Please design the clear upper deck of a small battery-powered mechanism inside a ball. It ties the frame together and holds the batteries down. Datum: centre axis and the deck's underside.

- Below: four 6 mm posts at (±32, ±19), M2.5. Upright plates with M2 threads at x −20 and 0, y ±22.
- Above: spacers with M2.5 studs, 6 mm long, screw into the same posts through the deck.
- Foam pads, 16 × 4 mm, stick underneath: two along x at (23.1, ±8), one along y at (−44.5, 0).
- A 19 g brass weight, 12 mm across, hangs at (19, 22.5) on an M2.5 screw.
- A regulator, 25 × 12 mm, sticks on top at (−16.5, −13.5).
- A motor lead rises past the deck at (−41.5, 13).
- Ball wall: 56 mm radius at the deck.

The loads are the pads' squeeze, the parts' weight, the motor's torque and knocks as the ball rolls. The motor is fixed to the upright plates, which are 30 mm high, and twists them with up to 0.28 N m. Dry room, up to about 47 °C inside. Three a year.

Loads are light, because the posts and spacers clamp straight through the deck. The motor's 0.28 N m over 30 mm pulls along the deck with about 9 N. That is 2.3 MPa if a single M2 screw took it all, against some 70 MPa for acrylic. That allows 2 mm cast acrylic, cut by laser. Acrylic leaves the laser with a clear edge, where polycarbonate discolours, so the deck needs no milling or polishing.

The main plate is 72 × 51 mm and covers the posts and the upright plates' screws. The pad for the single cell lies further out, at x −44.5. A full-width deck there would block the motor lead at y 13, so only a tongue 16 mm wide reaches out, to x −48. It is as wide as the pad is long and ends 5 mm short of the lead's centre. Corners of 3 mm radius where the tongue joins keep cracks from starting in the brittle sheet. A hard knock is not worked out, and stays the deck's weak spot: look at the holes after one, and if they have cracked, make the deck from 2 mm polycarbonate, milled.

Holes are 2.7 mm for the M2.5 studs and the weight's screw, and 2.2 mm for M2.

The model, in FreeCAD:

```python
"""Middle deck."""

import FreeCAD as App
import Part
from FreeCAD import Vector

M2_CLEAR = 2.2
M25_CLEAR = 2.7
DECK_T = 2
DECK_W = 51
DECK_XS = (-48, 38)
POST_X = 32
POST_Y = 19
POSTS = [(-POST_X, -POST_Y), (POST_X, POST_Y), (POST_X, -POST_Y), (-POST_X, POST_Y)]
MID_L = 72
MID_CORNER = 3
TONGUE_W = 16  # reaches over the single cell
SIDE_Y = 20
SIDE_T = 4
EDGE_XS = (-20, 0)
EDGE_SCREWS = [(x, side * (SIDE_Y + SIDE_T / 2)) for side in (-1, 1) for x in EDGE_XS]
TRIM_AT = (19, 22.5)

deck = Part.makeBox(MID_L, DECK_W, DECK_T, Vector(-MID_L / 2, -DECK_W / 2, 0))
tongue = Part.makeBox(-DECK_XS[0], TONGUE_W, DECK_T, Vector(DECK_XS[0], -TONGUE_W / 2, 0))
deck = deck.fuse(tongue).removeSplitter()

# Every upright edge, including the inner corners beside the tongue
corners = [e for e in deck.Edges if e.BoundBox.ZLength > DECK_T / 2]
deck = deck.makeFillet(MID_CORNER, corners)

holes = [Part.makeCylinder(M25_CLEAR / 2, DECK_T + 2, Vector(x, y, -1)) for x, y in POSTS + [TRIM_AT]]
holes += [Part.makeCylinder(M2_CLEAR / 2, DECK_T + 2, Vector(x, y, -1)) for x, y in EDGE_SCREWS]
deck = deck.cut(holes)

result = deck
Part.show(result)
```
